A toy robot's flat lithium cell lies in a closed plastic bay. This part fills the gap between one broad face of the cell and the bay's wall, so that the cell can't rattle.

Positions are from the centre of that face:
- The face is 48 mm long and 22 mm high. Its two long edges are rounded to 2 mm.
- The wall stands 2.0 mm away at the centre, widening to 2.25 mm at 20.1 mm to either side.
- A notch in the wall lets the cell's leads out. It starts 16.5 mm toward one end and lies 4.6 to 9.6 mm below centre. Keep it clear.
- With age the cell may thicken until only 0.85 mm of the gap is left at the centre.
- In a fall, taken as 100 g, the 26 g cell presses on the part with 26 N.
- The part travels with the cell as it slides lengthwise into the bay.
- Dry, indoor use; 50,000 a year, one per robot.

The gap varies along its length and shrinks as the cell ages, so the part has to be soft. I choose self-adhesive foam, cut from strip on a steel-rule die. The adhesive holds it to the cell while the cell slides in.

Foam 3 mm thick is squeezed by 1.0 mm at the centre and by about 0.8 mm toward the ends, so it always presses.

The height is 18 mm, which is the flat part of the face: 22 less two 2 mm roundings. The length is 32 mm. Each end then lies 16 mm from the centre and stops 0.5 mm short of the lead notch. The plain rectangle, with 1 mm corners, fits either way round.

In a fall, 26 N over 575 mm² is 0.045 MPa. The foam grade must carry that without going solid, yet still squeeze to 0.85 mm under a swollen cell. Both are to be tested.

The part in CadQuery (millimetres):

```python
"""Side pad."""

import cadquery as cq

PAD_T = 3
PAD_CORNER = 1
SIDE_PAD = (32, 18)

result = (
    cq.Workplane("XY")
    .rect(*SIDE_PAD)
    .extrude(PAD_T)
    .edges("|Z")
    .fillet(PAD_CORNER)
)
```
